A sheet tray with two circuit boards is fixed only at its front and reaches 148.5 mm back inside the camera's tube. When the crawler drops off a joint, the free end would whip. Support that end from the tube.

Seen along the tube, from its axis: the bore is 69.85 mm, widened to 70.4 mm for the cap from half a millimetre ahead of the tray's rear end. The tray is 2 mm thick and lies 18 to 20 mm below the axis. It ends in a tab 30 mm wide and 3 mm long, with shoulders on both sides. Half a millimetre behind the tab's end stands the rear cap's ring, 58 mm inside and 70.3 mm outside.

The tube slides on over the support after it is fitted, so it must not scratch the bore. Leads with in-line plugs of 7 × 6 mm pass from the cap to the boards, above the tray. Dry inside. 120 a year.

The tab and the cap already trap anything 3 mm thick between them, so this piece needs no screws. I make it a flat ring of 3 mm acetal, cut by laser. Acetal slides in the bore without scoring it, and does not conduct beside the boards.

The outside is 69.45 mm, 0.2 mm clear all round. The tube passes over it freely. With the play in the slot, the tray can move 0.2 + 0.15 = 0.35 mm up or down, and 0.2 + 0.2 = 0.4 mm sideways, before the wall stops it.

A slot of 30.4 × 2.3 mm slips over the tab. The ring rests against the tray's shoulders, and the cap's ring keeps it from working back.

The opening for the leads is 40 mm across and sits 8 mm above the axis. That leaves nearly 6 mm of material between it and the slot, and still 6.7 mm at the top.

The model, in CadQuery:

```python
"""Tray steady. Sits on the tray's tab and bears on the tube, so that a shock doesn't bend the tray."""

import cadquery as cq

CAMERA_BORE = 69.85
TRAY_T = 2
TRAY_Z = -20
STEADY_T, STEADY_TAB, STEADY_HOLE, STEADY_HOLE_Z = 3, 30, 40, 8


steady = (
    cq.Workplane("XY")
    .circle(CAMERA_BORE / 2 - 0.2)
    .moveTo(0, STEADY_HOLE_Z)
    .circle(STEADY_HOLE / 2)
    .moveTo(0, TRAY_Z + TRAY_T / 2)
    .rect(STEADY_TAB + 0.4, TRAY_T + 0.3)
    .extrude(STEADY_T)
)

result = steady
```
